Inside one cheek of a camera fork, a small gear has to carry the drive from the tilt motor to the head. We need 150 a year.

It turns on a fixed, hardened pin of 4 mm, in a recess 6.5 mm deep between floor and cover. The pin stands 6.3 mm out of the floor. The side walls stand 11 mm from the pin's axis.

On one side it meets the head's gear, 24 teeth, at 19.2 mm centres. On the other it meets the motor's pinion, 14 teeth, at 15.2 mm. Both have module 0.8 and a 20° pressure angle, and their teeth stand from 0.3 to 3.3 mm above the floor.

The head turns at 40°/s. The motor's clutch slips when the head's gear sees 0.5 N m. Grease is put in at assembly only.

The two centre distances settle the teeth: 24, of module 0.8. The gear is 20.8 mm over its tips and clears the walls by 0.6 mm.

At 0.5 N m each mesh carries 0.5/0.0096 = 52 N. Teeth 3 mm wide see about 52/(3 × 0.8 × 0.34) = 64 MPa, which phosphor bronze bears. Bronze also runs directly on the hardened pin, so no separate bush is needed.

The hub is 8 mm across and 6.3 mm long, much longer than the teeth. It fills the recess but for 0.2 mm, so floor and cover hold the gear in place without a clip, and it can't tilt on its pin. Both mesh forces together press the bore with 104/(4 × 6.3) = 4 MPa on average. They act only 1.8 mm from its floor end, so the pressure there rises to about 2 × 104/(4 × 3 × 1.8) = 9.6 MPa, which greased bronze still bears easily at this speed. The blank is turned with a 4.03 mm bore, then hobbed.

The model, in build123d:

```python
"""Tilt idler."""

import math
from build123d import *

SIDES = (-1, 1)
PLAY = 0.03  # added to the pin's diameter for the bore, so that the gear runs freely
FINE_MODULE = 0.8
FINE_TEETH = 24
FINE_BACKLASH = 0.08
FINE_W = 3
FINE_BOSS = (11.5, 0.3)
CHEEK_T = 14
CHEEK_FLOOR = 7.5
TILT_PIN = (4, 10)


def stepped(start, *steps):
    """Half section of a stepped shaft or bore along Z; each step is (diameter, where it ends)."""
    ends = [start, *(z for _, z in steps)]
    corners = [(d / 2, z) for k, (d, _) in enumerate(steps) for z in ends[k:k + 2]]
    with BuildSketch(Plane.XZ) as section:
        Polygon((0, start), *corners, (0, ends[-1]), align=None)
    return section.sketch


def gear_outline(module, teeth, backlash, turn=0):
    """Involute teeth of 20 degrees, the first one at the angle turn."""
    pitch_r, pressure = module * teeth / 2, math.radians(20)
    base_r, tip_r, root_r = pitch_r * math.cos(pressure), pitch_r + module, pitch_r - 1.25 * module
    involute = lambda a: math.tan(a) - a
    half = lambda r: (math.pi / 2 - backlash / module) / teeth + involute(pressure) - involute(math.acos(min(base_r / r, 1)))
    spot = lambda r, k, side: Vector(r, 0).rotate(Axis.Z, turn + 360 * k / teeth + side * math.degrees(half(r)))
    with BuildSketch() as outline:
        with BuildLine():
            for k in range(teeth):
                for side in SIDES:
                    Line(spot(root_r, k, side), spot(base_r, k, side))
                    ThreePointArc(*[spot(r, k, side) for r in (base_r, pitch_r + module / 10, tip_r)])
                ThreePointArc(*[spot(tip_r, k, side) for side in (-1, 0, 1)])
                ThreePointArc(spot(root_r, k, 1), spot(root_r, k + 0.5, 0), spot(root_r, k + 1, -1))
        make_face()
    return outline.sketch


length = CHEEK_T - CHEEK_FLOOR - 0.2
with BuildPart() as gear:
    revolve(stepped(0, (8, length)))
    extrude(Pos(Z=FINE_BOSS[1]) * gear_outline(FINE_MODULE, FINE_TEETH, FINE_BACKLASH), FINE_W)
    revolve(stepped(0, (TILT_PIN[0] + PLAY, length)), mode=Mode.SUBTRACT)

result = gear.part
```
